This part joins a turning mortar tube to a replaceable nozzle. Heights are from the tube's lower end.
- Tube: 25 mm bore, 34 mm outside at its end, with an O-ring 6 mm up. An M40 x 1.5 thread starts 26 mm up. A slot 6 mm wide and 2 mm deep lies 15.5 mm up; it is milled last, where the holder's set screw stands once the holder is tight.
- A nut on the tube ends 48 mm up. Stay below it.
- Nozzle: its flange of 80 mm seats 132 mm below the tube's end, with six M6 screws on a 66 mm circle and, on the same circle midway between two of them, a 5.1 mm hole for a 5 mm pin that is pressed into the holder. A spigot 34 mm in diameter and 12 mm long, with an O-ring, enters the holder.
- A cover with an 84 mm hole must pass over the part.
- Mortar at 30 bar, and up to 54 N m either way.
- It is removed with a spanner. Six a year.

Mortar sets in every step, so the passage comes first: a straight 25 mm bore between the tube's end and the nozzle's spigot, with a sealing bore of 34 mm at each end for the O-rings. I turn it from stainless bar, 178 mm long.

It screws on by M40 x 1.5 until it seats on the tube's end. That closes the joint flush and makes its height repeat. Pressure on the 34 mm seal pulls with 2.7 kN, which is little for this thread. Torque reverses, though, and could loosen it, so an M6 set screw enters the tube's slot as a lock. It can't carry the torque alone: 54 N m at a radius of 16 mm is 3.4 kN, or 280 MPa on the side of the slot, and this steel yields at about 210. So the holder is first tightened to 100 N m, and then takes over 80 N m to undo. Tube and holder are both stainless and could seize, so the thread gets anti-seize paste each time.

The body is 50 mm outside, which leaves 5 mm of wall around the thread. Two milled flats, 46 mm apart and 28 mm long, take the spanner. The lower flange is 80 mm, to match the nozzle and still pass the cover's hole. It is 12 mm thick for the M6 threads, and the pin hole is reamed so that the nozzle always returns to the same angle.

The model, in CadQuery:

```python
"""Nozzle holder. The tube's lower end, from which the brief measures, is at z = -130; z points up."""

import cadquery as cq

NOZZLE_CIRCLE = 66
LOCK_Z = -114.5
FLATS, FLATS_Z, FLATS_L, NOZZLE_PIN = 46, -185, 28, [(0, NOZZLE_CIRCLE / 2)]
NOZZLE_Z = -262
# (diameter, z) from the lower end up
HOLDER_OUTSIDE = [(80, NOZZLE_Z), (80, NOZZLE_Z + 11.5), (79, NOZZLE_Z + 12), (50, NOZZLE_Z + 12), (50, -84.5), (49, -84)]
HOLDER_BORE = [(35.5, NOZZLE_Z), (34, NOZZLE_Z + 1.5), (34, NOZZLE_Z + 12.2), (25, NOZZLE_Z + 12.2), (25, -130), (34, -130), (34, -120.5),
               (35.5, -119), (35.5, -110), (38.5, -110), (38.5, -106), (40, -106), (40, -84)]


def make_nozzle_holder():
    holder = (
        cq.Workplane("XZ")
        .polyline([(d / 2, z) for d, z in HOLDER_OUTSIDE + HOLDER_BORE[::-1]])
        .close()
        .revolve(360, (0, 0), (0, 1))
    )
    flange = cq.Workplane("XY", origin=(0, 0, NOZZLE_Z))
    nozzle_holes = flange.polarArray(NOZZLE_CIRCLE / 2, 0, 360, 6).circle(6 / 2).extrude(12)
    lock_hole = cq.Workplane("YZ").center(0, LOCK_Z).circle(6 / 2).extrude(NOZZLE_CIRCLE)
    pin_hole = flange.pushPoints(NOZZLE_PIN).circle(4.97 / 2).extrude(12)
    flats = (
        cq.Workplane("XY", origin=(0, 0, FLATS_Z))
        .pushPoints([(0, -FLATS), (0, FLATS)])
        .box(FLATS, FLATS, FLATS_L)
    )
    return holder.cut(nozzle_holes).cut(lock_hole).cut(pin_hole).cut(flats)


result = make_nozzle_holder()
```
